This part holds a prosthetic hand on its demonstration handle and houses the release latch. Measure from the centre of the handle's flat face, Z toward the hand, X toward the button. The handle has M3 inserts at X ±7, Y ±17. The hand's round nose, 18.95 mm across, turns in the part, and the hand, 57 mm across, begins at Z 9.1. The latch, 4.4 mm thick, slides on the handle's face. It is 25 mm wide from X -13.5 to 11.6, then narrows at 45° to 20.4 mm and ends at X 28.9. A finger pushes it 3 mm toward -X against a spring 4 mm across, which reaches to X -25. A 3 mm pin in the latch at X 18 passes through to the hand. The latch must stay in when the hand is off. Loads are 40 N along Z and 60 N sideways at Z 115. Fifty are needed a year.

The part is a disc with a precise bore and a shaped pocket, so it is turned from 6061-T6 bar and then milled from both faces. It is 57 mm across to match the hand and 9 mm thick, which leaves 0.1 mm to the hand's face. The 19 mm bore gives the nose 0.05 mm.

The latch channel is 4.6 mm deep and open toward the handle, which closes it without a lid; 4.4 mm of metal remains above. It leaves 0.2 mm at each side of the latch. Its rear wall at X -16.5 stops the push after 3 mm. A 5 mm wide pocket behind takes the spring.

The window in the rim reaches in to X 25.5, so a finger can follow the latch to its pressed position at X 25.9. A slot 3.2 mm wide lets the pin through and guides it. With the hand off, the pin meets the slot's outer end after 0.1 mm and so keeps the latch in; the channel's 45° shoulders are a second stop. The screw heads sit in counterbores 3.3 mm deep, clear of the turning hand.

The model, in build123d:

```python
"""Collar."""

from build123d import *

UP = (Align.CENTER, Align.CENTER, Align.MIN)
collar_d, collar_l, collar_bore, edge = 57, 9, 19, 0.4
window_half, window_back = 10.4, 25.5
channel_half, channel_depth, channel_front, channel_back, corner_r = 12.7, 4.6, 12, 16.5, 2.2
latch_run = 3
latch_spring = dict(wire=0.5, outer=4, active_coils=9, free_length=15, fitted_length=11.5)  # 5 N at rest, 9 pressed
collar_screws = [(x, y) for x in (-7, 7) for y in (-17, 17)]
collar_seat = 5.7
index_r = 18
notch_w = 3.2
m3_clear = 3.4
m3_head = 6
spring_pocket_end = channel_back - latch_run + latch_spring["fitted_length"]


def channel_sketch(inset=0, front=collar_d / 2 + 4, back=channel_back):
    """The latch's way in the collar."""
    wide, narrow = channel_half - inset, window_half - inset
    shoulder_x = channel_front - 2 * inset
    side = [(front, narrow), (shoulder_x + wide - narrow, narrow), (shoulder_x, wide), (-back, wide)]
    with BuildSketch() as sketch:
        Polygon(*side, *((x, -y) for x, y in side[::-1]), align=None)
        fillet(sketch.vertices().filter_by(lambda v: v.X < front - 1), corner_r)
    return sketch.sketch


def spring_pocket_sketch():
    with BuildSketch() as sketch:
        with Locations((-spring_pocket_end - 1, 0)):
            SlotOverall(latch_spring["free_length"], latch_spring["outer"] + 1, align=(Align.MIN, Align.CENTER))
    return sketch.sketch


def window_sketch():
    """The notch in the rim that lets a finger press the latch."""
    with BuildSketch() as sketch:
        with Locations((window_back + 5, 0)):
            RectangleRounded(10, 2 * window_half, corner_r)
    return sketch.sketch


def notch_sketch(spare=0):
    """The index pin's way, from pressed to locked."""
    with BuildSketch() as sketch:
        with Locations((index_r - (latch_run - spare) / 2, 0)):
            SlotCenterToCenter(latch_run + spare, notch_w)
    return sketch.sketch


with BuildPart() as part:
    Cylinder(collar_d / 2, collar_l, align=UP)
    Cylinder(collar_bore / 2, collar_l, align=UP, mode=Mode.SUBTRACT)
    chamfer(part.edges().filter_by(GeomType.CIRCLE).filter_by(lambda e: e.radius > collar_bore or e.center().Z > 1), edge)
    extrude(channel_sketch(), amount=channel_depth, mode=Mode.SUBTRACT)
    extrude(spring_pocket_sketch(), amount=channel_depth, mode=Mode.SUBTRACT)
    extrude(window_sketch(), amount=collar_l, mode=Mode.SUBTRACT)
    extrude(notch_sketch(), amount=collar_l, mode=Mode.SUBTRACT)
    with Locations(*((x, y, collar_l) for x, y in collar_screws)):
        CounterBoreHole(m3_clear / 2, m3_head / 2, collar_l - collar_seat)

result = part.part
```
